Clean water for a robot mop: 100 ml if you can get it in. Datum is the robot's centre on the floor, x rearward, y right, z up.

The room is x 42 to 106, from y -53 outward (-48 below z 47) to a radius of 136 mm, below a deck at z 71.2. At (90, -60) a magnet's boss, 11 mm across, hangs from the deck to z 69.8. A separate clear ABS base with your outline will be welded on from below at z 21.5. People fill the tank through a 33 mm hole in the deck at (68, -76); a soft plug 12 mm across closes it, with its flange at z 72.2. A 3 mm foam ring, 41 mm across, seals tank to deck round that hole and wants a 2 mm gap. Spills inside the ring must fall through to a drain at (54, -76), 4.6 mm wide. The pump draws by a 3 mm bore hose along y at x 64, z 24.5. An 8 mm vent patch is available. The user should see the level. Yearly number: 100,000.

Clear ABS shows the level and welds to the base. The tank is a moulded bell, open below, with 2 mm walls and a five-sided outline whose cut corner follows the robot's round wall.

Its top is at z 69.2, which leaves the foam its 2 mm. A 12 mm neck rises through the deck's hole to z 72.2. Beside it, within the foam ring, a pipe runs right through the tank, so spilt water reaches the drain without mixing with the supply. A 2 mm hole under the vent patch lets air in as the pump draws.

The hose pushes onto a barbed spigot low on the inner wall. The mould parts along it, and only its 1.4 mm bore needs a moving core. With draft and the drain pipe taken off, the tank holds about 98 ml, 2 ml short, and some 5 ml of that lie below the outlet.

The model, in build123d:

```python
"""Tank."""

from build123d import *

ADD = Mode.ADD
CUT = Mode.SUBTRACT
DRAFT = 1
RIB_DRAFT = 0.6
COVE = 1
THIN_COVE = 0.8
BODY_R = 149.5
DECK_Z = 74
SKIN = 2.8
GASKET_GAP = 2
TANK = [(44, -54), (44, -104), (80, -104), (104, -80), (104, -54)]
TANK_Z = 19.5
TANK_TOP = DECK_Z - SKIN - GASKET_GAP
TANK_WALL = 2
FILLER_AT, FILLER_D, FILLER_Z, TANK_VENT = (68, -76), 12, 72.2, (96, -75)
HOSE_Z = 24.5
SPIGOT_D = 3.4
SPIGOT_BORE = 1.4
SPIGOT_L = 5
BARB = 0.24
NOZZLE_X = 54
SUCTION_X = 64
DRAIN_AT, DRAIN_D = (NOZZLE_X, FILLER_AT[1]), 4.6  # what runs over at the filler falls through the tank's pipe to the drain


def disc(d):
    with BuildSketch() as sketch:
        Circle(d / 2)
    return sketch.sketch


def figure(*points, r=0):
    with BuildSketch() as sketch:
        Polygon(*points, align=None)
        if r:
            fillet(sketch.vertices(), r)
    return sketch.sketch


def upright(outline, z0, z1, draft=DRAFT):
    """An outline at height z0, carried up or down to z1. It leans in by the draft on its way, or out if that is negative."""
    solid = Solid.extrude(outline.face().moved(Pos(0, 0, z0)), (0, 0, z1 - z0))
    sides = [face for face in solid.faces() if abs(face.normal_at().Z) < 0.5]
    return solid.draft(sides, Plane((0, 0, z0), z_dir=(0, 0, z1 - z0)), draft) if draft else solid


def pad(outline, z0, z1, draft=DRAFT, mode=ADD):
    add(upright(outline, z0, z1, draft), mode=mode)


def pocket(outline, z0, z1, draft=DRAFT):
    pad(outline, z0, z1, draft, CUT)


def rounded(solid, z, r):
    """That solid with its edges at height z rounded; cut from a piece, it leaves a coved floor."""
    return solid.fillet(r, solid.edges().filter_by_position(Axis.Z, z - 0.01, z + 0.01))


def basin(outline, z0, z1, r, draft=DRAFT):
    """A pocket from z0 whose floor at z1 meets its walls in a cove of radius r."""
    add(rounded(upright(outline, z0, z1, draft), z1, r), mode=CUT)


def coved(solid, z, r):
    """That wall, rib or post with a cove of radius r round its foot, where it stands or hangs on a face at height z."""
    centre = solid.center()
    floor = Solid.make_cylinder(2 * BODY_R, 5, Plane((centre.X, centre.Y, z), z_dir=(0, 0, z - centre.Z)))
    both = floor.fuse(solid)
    foot = [edge for edge in both.edges().filter_by_position(Axis.Z, z - 0.01, z + 0.01) if edge.length < 4 * BODY_R]
    return both.fillet(r, foot).cut(floor)


def bore(d, z0, z1, draft=0):
    pocket(disc(d), z0, z1, draft)


def turned(*points, mode=ADD, corner=None, r=0):
    """A section of (radius, height) points, revolved about z; the point of index corner is rounded with radius r."""
    with BuildSketch() as section:
        add(figure(*points))
        if r:
            fillet(section.vertices().sort_by_distance(points[corner])[0], r)
    with BuildPart() as body:
        revolve(Plane.XZ * section.sketch, Axis.Z)
    add(body.part, mode=mode)


def rod(d, start, end, mode=ADD):
    way = Vector(end) - Vector(start)
    add(Solid.make_cylinder(d / 2, way.length, Plane(start, z_dir=way)), mode=mode)


def barbed(d, length):
    """A spigot on z = 0, with a barb 2 mm from its tip."""
    r = d / 2
    with BuildPart() as peg:
        turned((0, 0), (r, 0), (r, length - 2), (r + BARB, length - 2), (r - 0.1, length), (0, length))
    return peg.part


def tank_outline(inset=0):
    with BuildSketch() as sketch:
        add(figure(*TANK, r=8))
        if inset:
            offset(amount=-inset)
    return sketch.sketch


foot, wall_y = TANK_Z + TANK_WALL, TANK[0][1]
with BuildPart() as tank:
    pad(tank_outline(), foot, TANK_TOP)
    basin(tank_outline(TANK_WALL), foot, TANK_TOP - TANK_WALL, COVE)
    with Locations(FILLER_AT):
        add(coved(upright(disc(FILLER_D + 3), FILLER_Z, TANK_TOP, -RIB_DRAFT), TANK_TOP, THIN_COVE))
        bore(FILLER_D, FILLER_Z, TANK_TOP - TANK_WALL, -RIB_DRAFT)
    with Locations(DRAIN_AT):
        add(coved(upright(disc(DRAIN_D + 2 * TANK_WALL), foot, TANK_TOP - 1, -RIB_DRAFT), TANK_TOP - TANK_WALL, COVE))
        bore(DRAIN_D, foot, TANK_TOP, -RIB_DRAFT)
    with Locations(TANK_VENT):
        bore(2, TANK_TOP, TANK_TOP - TANK_WALL)
    add(Pos(SUCTION_X, wall_y - 1, HOSE_Z) * Rot(-90, 0, 0) * barbed(SPIGOT_D, SPIGOT_L + 1))
    rod(SPIGOT_BORE, (SUCTION_X, wall_y - 3, HOSE_Z), (SUCTION_X, wall_y + SPIGOT_L, HOSE_Z), CUT)

result = tank.part
```
